Design a leg for the frame of a rotary indexing table. Two identical ones stand at 45° and 315° round the table's axis; 120 are needed a year.

- **Rings:** it joins two flat steel rings, Ø1,135 outside and Ø780 inside, whose facing sides are 490 mm apart.
- **Levelling mount:** an M12 stud comes up through the lower ring on the leg's centre line, 485 mm from the axis, and stands 89 mm above it. Its nut and hexagon socket are worked from the open centre.
- **Screws in the upper ring:** M12 threads come through it 144 mm to either side of the leg's centre line, 536 mm out.
- **Loads:** 17.9 kN downward. Each step of the table also pushes sideways, round the axis, with about 0.3 kN.
- **Surroundings:** indoors, in view.

The leg carries 17.9 kN beside a mount that must stay within reach from the centre. A channel that opens inward suits this: the stud and its nut stand between the flanges, and the closed side faces out. It is S235 sheet, laser cut, bent twice and welded to both rings.

The web is 184 mm wide with its outer face 540 mm from the axis. It lies along the sideways push, which therefore loads it in its own plane. It also stays 46 mm clear of the threads in the upper ring.

The flanges are 100 mm deep and reach in to 440 mm, past the stud at 485. They bring the middle of the section to about 511 mm. A flat web alone would stand 52 mm outside the stud; the channel halves that lever, and with it the bending in the lower ring.

Strength does not decide the 6 mm sheet: 17,900 N on 2,175 mm² is 8 N/mm². The bends have an inside radius of 8 mm.

The model, in OpenSCAD:

```openscad
// Leg.

$fn = 96;

LEG_H = 490;
LEG_W = 184;
LEG_DEPTH = 100;
LEG_T = 6;     // sheet
LEG_BEND = 8;  // inside radius
eps = 0.01;

// The area within a channel's skin, with its two bends rounded to radius.
module channel_area(radius, depth) {
    bend = LEG_T + LEG_BEND;
    side = LEG_W / 2 - bend;
    width = 2 * (side + radius);

    hull() {
        for (y = [-side, side])
            translate([-bend, y])
                circle(r = radius);
        translate([-depth, -width / 2])
            square([depth - bend, width]);
    }
}

// A channel; the outside of its web lies on x = 0.
module leg() {
    linear_extrude(height = LEG_H)
        difference() {
            channel_area(LEG_BEND + LEG_T, LEG_DEPTH);
            channel_area(LEG_BEND, LEG_DEPTH + eps);
        }
}

leg();
```
